Ice must not build up on the contacts of our outdoor disconnector. Design a cover for one fixed contact.

Origin: the fixed post's axis, on the upper face of the copper contact bar, which is 40 mm wide. Forward is toward the moving blade.

- An M8 screw 18 mm behind the origin clamps the bar and can hold the cover too. Another, 18 mm forward, has a head 7.3 mm high.
- The blade's jaws swing in from the side. They reach back to 52 mm forward of the origin, stand 7 mm high, and touch the bar along a line at 62 mm.
- A bolt on the jaws stands 27.4 mm high. It swings about an axis 240 mm forward, and sweeps out to 164 mm from it.

The cover is live, like the bar. Allow for 10 mm of ice. 4,500 a year.

The cover has to reach over the contact line at 62 mm and stop before the jaws' bolt, whose sweep comes back to 76 mm. Its roof ends at 70 mm, which covers the line by 8 mm and clears the bolt by 6. That is less than the ice, so ice on this edge has to break as the blade moves.

It is one strip of 1 mm DC01, laser cut, bent twice and zinc plated. A 30 mm foot lies under the rear screw. The strip then rises at 60° to a roof 28 mm high. The underside is 20 mm above the jaws, so they still pass with 10 mm of ice. The slope clears the forward screw's head by about 5 mm, though that screw has to be tightened first.

The width of 64 mm overhangs the bar by 12 mm on each side. Both sides stay open for the jaws to swing through.

The part in build123d (millimetres):

```python
"""Hood."""

import math
from build123d import *

def tan(degrees):
    return math.tan(math.radians(degrees))


CLEAR = {5: 5.5, 6: 6.6, 8: 9, 10: 11, 12: 14}
CAP_BOLTS = 36
HOOD_W, HOOD_T, HOOD_H, HOOD_FOOT, HOOD_REACH, HOOD_ANGLE = 64, 1, 28, 30, 70, 60


def corners(sketch, *points):
    """The vertices of a sketch at the given points."""
    return [sketch.vertices().sort_by_distance((*point, 0))[0] for point in points]


def bent_section(points, thickness, radius):
    """The section of a bent strip along its middle line, with this inside radius at each bend."""
    line = [Vector(point) for point in points]
    ways = [(b - a).normalized() for a, b in zip(line, line[1:])]
    mitres = [Vector(-a.Y - b.Y, a.X + b.X) * (thickness / 2 / (1 + a.dot(b))) for a, b in zip(ways[:1] + ways, ways + ways[-1:])]
    left, right = ([tuple(point + mitre * side)[:2] for point, mitre in zip(line, mitres)] for side in (1, -1))
    with BuildSketch() as section:
        Polygon(*right, *left[::-1], align=None)
        for k in range(1, len(line) - 1):
            inner, outer = (left[k], right[k]) if ways[k - 1].cross(ways[k]).Z > 0 else (right[k], left[k])
            fillet(corners(section, inner), radius)
            fillet(corners(section, outer), radius + thickness)
    return section.sketch


middle, rise = HOOD_T / 2, HOOD_H - HOOD_T
section = bent_section([(HOOD_FOOT, middle), (0, middle), (-rise / tan(HOOD_ANGLE), middle + rise), (-HOOD_REACH, middle + rise)], HOOD_T, HOOD_T)
with BuildPart() as hood:
    extrude(Plane.YZ * section, amount=HOOD_W / 2, both=True)
    with Locations((0, CAP_BOLTS / 2)):
        Hole(CLEAR[8] / 2)

result = hood.part
```
